The transistor module that drives a 750 W centrifuge motor gives off an estimated 30 W and needs cooling inside a vented cover. Measured from the module's centre, its 44 × 22 mm face is drawn up by M3 screws at (±19, 0) mm; three posts from the circuit board, with M3 screws, carry the cooler's weight at (−25.5, 21), (25.5, 21) and (8.4, −20). On the far side sits a 50 mm square fan with M3 screws on a 40 mm square. 3,000 are needed a year.

Aluminium 6063-T6 extrudes well into fins, so the sink is a 50 mm length sawn from a finned profile, then drilled, tapped and black anodised. It is 60 mm wide and 26 mm high, with a 6 mm base that spreads the heat from the smaller module.

Nine fins, 20 mm high, give about 0.02 m² of surface. With the fan moving air at roughly 40 W/(m²·K), 30 W warms it by 30 / (40 × 0.02) = 38 K, to be tested.

Seven fins are 2 mm thick. The two at ±19.5 mm are 7.4 mm thick, because they take the threads: the module's screws from below, in holes 9 mm deep that run past the base, and the fan's screws from above.

The posts' three tapped holes go through the base in gaps between fins, so no fin has to be cut away.

The part in OpenSCAD (millimetres):

```openscad
// Heat sink.

$fn = 96;
eps = 0.01;

SIDES = [-1, 1];
MODULE_HOLES = [for (s = SIDES) [s * 19, 0]];
SINK_W = 60;
SINK_L = 50;
SINK_H = 26;
SINK_BASE = 6;
SINK_FINS = [  // place, thickness
    [-29, 2], [-19.5, 7.4], [-11.2, 2], [-5.6, 2],
    [0, 2],
    [5.6, 2], [11.2, 2], [19.5, 7.4], [29, 2]
];
SINK_TAPS = [for (a = SIDES, b = SIDES) [a * 20, b * 20]];
SINK_POSTS = [[-25.5, 21], [25.5, 21], [8.4, -20]];

// Round holes from z = 0 upwards.
module holes(d, places, depth) {
    for (p = places)
        translate([p[0], p[1], -eps])
            cylinder(d = d, h = depth + eps);
}

// The finned profile, corners (x, z).
module sink_section() {
    comb = [
        for (fin = SINK_FINS)
            let (x = fin[0], t = fin[1])
            each [
                [x - t / 2, SINK_BASE],
                [x - t / 2 + 0.3, SINK_H],
                [x + t / 2 - 0.3, SINK_H],
                [x + t / 2, SINK_BASE]
            ]
    ];
    polygon([[-SINK_W / 2, 0], each comb, [SINK_W / 2, 0]]);
}

module sink() {
    difference() {
        rotate([90, 0, 0])
            linear_extrude(height = SINK_L, center = true)
                sink_section();

        for (hole = [[3, 7], [2.5, 9]]) {  // diameter, depth
            holes(hole[0], MODULE_HOLES, hole[1]);
            translate([0, 0, SINK_H])
                mirror([0, 0, 1])
                    holes(hole[0], SINK_TAPS, hole[1]);
        }
        holes(3, SINK_POSTS, SINK_BASE + eps);
    }
}

sink();
```
